Dust must not get past a thermal camera into its housing. The camera has a flat shoulder 20 mm across, from which a nose of 14.5 mm passes through a 15.5 mm hole in the housing's wall. Shoulder and wall face each other 3.75 mm apart once the housing is closed. The seal goes on the nose before closing, must not push the camera out of line, and should take up a few tenths of a millimetre of error in the gap. It is used outdoors in dry weather, and 120 are needed a year.

A soft foam ring fills a gap that varies without pressing hard on the camera. Laser-cut sheet gives the ring in one step.

Sheet of 5 mm is squeezed to 3.75 mm, a quarter of its thickness. If the gap is 0.3 mm wider, the ring is still squeezed by nearly a fifth, so it keeps touching both faces.

The bore is 14.5 mm, the same as the nose, which centres the ring and keeps foam out of the picture. The outside is 24 mm, 2 mm beyond the shoulder all round. Between the edge of the 15.5 mm hole and that of the shoulder, a band 2.25 mm wide is squeezed and does the sealing.

The part in FreeCAD (millimetres):

```python
"""Lens seal. Foam ring between the thermal core's barrel and the shell, squeezed by a quarter"""

import FreeCAD as App
import Part
from FreeCAD import Vector

LENS_WAY_D = 15.5
THERMAL_CORE = (21, 13, 20, 18.25, 24.5)
SEAL_T = 5

seal = Part.makeCylinder((THERMAL_CORE[2] + 4) / 2, SEAL_T)
seal = seal.cut(Part.makeCylinder((LENS_WAY_D - 1) / 2, SEAL_T))

result = seal
Part.show(result)
```
